Two corners of a driverless cart carry a safety laser scanner that must see 270 degrees and be shielded from above. Taking the corner's outer face as datum, the scanner's centre lies 2 mm in front of it. The scanner is 62 mm square and 74 mm high, looks out between 50 and 67 mm above its base, and has two M4 threads underneath, 36 mm apart and 14 mm ahead of its centre. It stands on a steel tie whose top is 368 mm above the floor, with 5.5 mm holes at ±18 mm, 38 mm behind the face, reached from below. The cover's notch is 106 mm wide, and the cart's deck comes down to 470 mm; the safety scanners stop it while anyone stands within reach of its gap. Someone may lean on the shield with 100 N. Forty a year; its cable leaves to the rear.

One folded strip makes shelf, back and hood, so nothing stands beside the scanner to block its view. Only the back does. It is 100 mm wide and its inner face lies 50 mm behind the scanner's centre, so it hides 45 degrees to each side and leaves 270.

The hood's top is at 450 mm, 20 mm under the deck, with 2 mm of air over the scanner. A finger needs 25 mm (ISO 13854), so the gap under the deck can crush one: only the scanners' stop guards it. The hood fits the notch with 3 mm each side; the shelf narrows to 78 mm in front.

With 100 N on the hood's front edge, the back wall bends at about 66 MPa across its 16 mm cable hole, and the edge sinks about 1.6 mm, still off the scanner. That is why the sheet is 3 mm. It is S355, but S235 would do: it is just as stiff, and 66 MPa is far below its yield as well.

The M4 holes are countersunk from below, so no screw heads stand out under the shelf. The tie's holes are plain, so with plain holes in the shelf as well its screws from below would find no thread. An M5 weld nut (DIN 929) is therefore welded over each of the shelf's two holes, on top, before the bracket is painted. These holes are 7 mm, to take the nut's collar: at 5.5 mm it would hold the nut off the sheet. The nuts stay 3 mm clear of the scanner's back. Front corners are rounded to 6 mm.

CAD program (build123d, mm):

```python
"""Wide scanner bracket. X runs along the corner's outer face, Y up from the floor and Z outward from the face."""

from build123d import *

BODY_TOP = 410
SHEET = 2
SHELF = 368
BRACKET_T = 3
BRACKET_BACK = -51
BRACKET_FRONT = 34
WIDE_HOOD = (100, 450, 78)
SHELF_SLOT, SHELF_SLOT_AT = (24, 6), (34, 10)  # only for a shelf wider than its hood; this bracket has none
BRACKET_SCREWS, SCANNER_SCREWS = [(-18, -38), (18, -38)], [(-18, 16), (18, 16)]
FRAME_TOP = BODY_TOP - SHEET
TOP_RAIL = (40, 80, 6)
PLATE_Z, PLATE_T = FRAME_TOP - TOP_RAIL[0], 20  # the cart's plate behind the bracket, over which the cable runs
PLATE_TOP = PLATE_Z + PLATE_T
LANE_Z = PLATE_TOP + 10
GROMMET_D = 16
NUT_HOLE = 7  # for the collar of an M5 weld nut, DIN 929, welded on top of the shelf
CLEAR = {3: 3.4, 4: 4.5, 5: 5.5, 6: 6.6, 8: 9, 10: 11, 12: 13.5, 16: 17.5, 24: 26}
UP = (0, 0, 1)
DOWN = (0, 0, -1)
NORTH = (0, 1, 0)
ADD, CUT, STANDING = Mode.ADD, Mode.SUBTRACT, (Align.CENTER, Align.CENTER, Align.MIN)
SIDES = (-1, 1)
CENTRE = [(0, 0)]


def patch(xs, ys, r=0, mode=ADD):
    """A rectangle in the open sketch."""
    with Locations((sum(xs) / 2, sum(ys) / 2)):
        size = (xs[1] - xs[0], ys[1] - ys[0])
        RectangleRounded(*size, r, mode=mode) if r else Rectangle(*size, mode=mode)


def block(xs, ys, zs, r=0, mode=ADD):
    """A block in the open part, its upright corners rounded by r."""
    with BuildSketch(Plane.XY.offset(zs[0])) as plan:
        patch(xs, ys, r)
    extrude(plan.sketch, zs[1] - zs[0], mode=mode)


def facing(spots, z, way):
    return [Plane((*p, z)[:3], z_dir=way) for p in spots]


def rods(d, length, spots=CENTRE, z=0, way=UP, mode=ADD):
    with Locations(*facing(spots, z, way)):
        Cylinder(d / 2, length, align=STANDING, mode=mode)


def holes(d, depth, spots=CENTRE, z=0, way=DOWN):
    rods(d, depth, spots, z, way, CUT)


def sunk(size, spots, z, hole, way=DOWN):
    """Countersinks for ISO 10642 heads."""
    r = 1.12 * size
    with Locations(*facing(spots, z, way)):
        Cone(r, hole / 2, r - hole / 2, align=STANDING, mode=CUT)


def folded(path, t, plane):
    """The section of a sheet whose outer face follows path and turns left at each bend; the inside radius is t."""
    outer = [Vector(*p) for p in path]
    left = [Vector(a.Y - b.Y, b.X - a.X).normalized() for a, b in zip(outer, outer[1:])]
    inner = [p + (m + n) * (t / (1 + m.dot(n))) for p, m, n in zip(outer, left[:1] + left, left + left[-1:])]
    with BuildSketch(plane) as section:
        Polygon(*outer, *inner[::-1], align=None)
        for corners, r in ((outer, 2 * t), (inner, t)):
            fillet([section.vertices().sort_by_distance(c)[0] for c in corners[1:-1]], r)
    return section.sketch


def scanner_bracket(hood, top, shelf):
    """Shelf, back and hood in one."""
    wide, narrow, cut = max(hood, shelf), min(hood, shelf), (top - BRACKET_T, top) if hood < shelf else (SHELF, SHELF + BRACKET_T)
    with BuildPart() as part:
        path = [(SHELF, BRACKET_FRONT), (SHELF, BRACKET_BACK), (top, BRACKET_BACK), (top, BRACKET_FRONT)]
        extrude(folded(path, BRACKET_T, Plane.YZ), wide / 2, both=True)
        for xs in ((-wide / 2, -narrow / 2), (narrow / 2, wide / 2)):
            block(xs, cut, (BRACKET_BACK + 20, BRACKET_FRONT), mode=CUT)
        fillet([e for e in part.edges().filter_by(Axis.Y) if e.center().Z > 0], 6)
        holes(NUT_HOLE, BRACKET_T, [(u, SHELF, n) for u, n in BRACKET_SCREWS], way=NORTH)
        holes(CLEAR[4], BRACKET_T, [(u, SHELF, n) for u, n in SCANNER_SCREWS], way=NORTH)
        sunk(4, [(u, SHELF, n) for u, n in SCANNER_SCREWS], 0, CLEAR[4], NORTH)
        holes(GROMMET_D, BRACKET_T, [(0, LANE_Z)], BRACKET_BACK, UP)
        if hood < shelf:
            with BuildSketch(Plane.XZ.offset(-SHELF)), Locations(*[(side * SHELF_SLOT_AT[0], SHELF_SLOT_AT[1]) for side in SIDES]):
                SlotOverall(*SHELF_SLOT, rotation=90)
            extrude(amount=BRACKET_T, dir=NORTH, mode=CUT)
    return part.part


result = scanner_bracket(*WIDE_HOOD)
```
